Design the core that joins a moulded carbon rotor body to its steel hub. Heights are from the core's foot.

The body is moulded round it from z = 8 to 50. At 9,000 rpm the body's bore grows up to 0.13 mm away from the core, and must stay centred. A plate with a 54.2 mm bore surrounds the lowest 7.5 mm, and a 54 mm sealing ring fits round the top, above z = 50.

The hub has a 31.98 mm shaft and, below it, a cone at 25° to the axis (50° in full), up to 42 mm across, with its apex at z = 52. A nut on the hub presses down at z = 52 and clamps the core on that cone. Two 6 mm dowels stick out of the hub at z = 3.5, on opposite sides, to radius 26.5. They bring 20 N m.

The joint must keep its preload through steam at 121 °C. Yearly need: 800.

The clamp must run metal to metal, so the core spans the full 52 mm from cone to nut. It is 6061-T6, turned from hexagon bar.

Inside, a cone at 25° to the axis has its apex in the top face, like the hub's. Aluminium grows more than steel in steam, but it grows along both bearing faces, and the preload stays. A 32 mm bore above guides the shaft.

Outside, the bar's 55 mm hexagon is left standing for 20 mm at mid-height, between 54 mm round ends. It keys the body against turning and pulling out.

A hexagon alone would let the grown body wander. A 10 mm hole in each flat fills with resin and fibre, and the six radial pegs keep it centred. They leave about 4 mm of metal to the bore.

A slot 6.5 mm wide and 8 deep crosses the foot for the dowels. Each presses with about 20,000 / (2 × 24) = 417 N.

The part in CadQuery (millimetres):

```python
"""Hub insert."""

from math import cos, radians, tan
import cadquery as cq

INSERT_D, INSERT_AF, INSERT_BORE, INSERT_H, HEX_H = 54, 55, 32, 52, 20
PEG_D, PEG_DEEP, PEG_ANGLES = 10, 4, range(30, 360, 60)  # radial pegs keep the body centred as it grows at speed
CENTRING_D, CENTRING_SLOPE = 42, tan(radians(25))  # the cone's apex lies in the clamping face, so that heat leaves the preload alone
SLOT_W = 6.5
SLOT_DEEP = 8


def insert_form():
    """The hub insert's outside: a hexagon between two round ends, with a peg hole in each flat."""
    hexagon = (
        cq.Workplane("XY", origin=(0, 0, (INSERT_H - HEX_H) / 2))
        .polygon(6, INSERT_AF / cos(radians(30)))
        .extrude(HEX_H)
    )
    form = cq.Workplane("XY").circle(INSERT_D / 2).extrude(INSERT_H).union(hexagon)

    bottom = INSERT_AF / 2 - PEG_DEEP
    peg_hole = (
        cq.Workplane("XZ", origin=(0, 0, INSERT_H / 2))
        .polyline([
            (bottom - PEG_D / 2 / tan(radians(59)), 0),
            (bottom, PEG_D / 2),
            (INSERT_AF / 2, PEG_D / 2),
            (INSERT_AF / 2, 0),
        ])
        .close()
        .revolve(360, (0, 0), (1, 0))
    )
    for angle in PEG_ANGLES:
        form = form.cut(peg_hole.rotate((0, 0, 0), (0, 0, 1), angle))
    return form


def on_cone(d, apex):
    """Where the centring cone has this diameter."""
    return d / 2, apex - d / 2 / CENTRING_SLOPE


INSERT_INSIDE = [(CENTRING_D / 2 + 0.5, 0), on_cone(CENTRING_D + 1, INSERT_H), on_cone(INSERT_BORE + 1, INSERT_H),
                 (INSERT_BORE / 2 + 0.5, INSERT_H / 2), (INSERT_BORE / 2, INSERT_H / 2 + 1)]

inside = (
    cq.Workplane("XZ")
    .polyline([(0, 0), *INSERT_INSIDE, (INSERT_BORE / 2, INSERT_H - 1), (INSERT_BORE / 2 + 1, INSERT_H), (0, INSERT_H)])
    .close()
    .revolve(360, (0, 0), (0, 1))
)
slot = cq.Workplane("XY").box(INSERT_AF, SLOT_W, SLOT_DEEP, centered=(True, True, False))

result = insert_form().cut(inside).cut(slot)
```
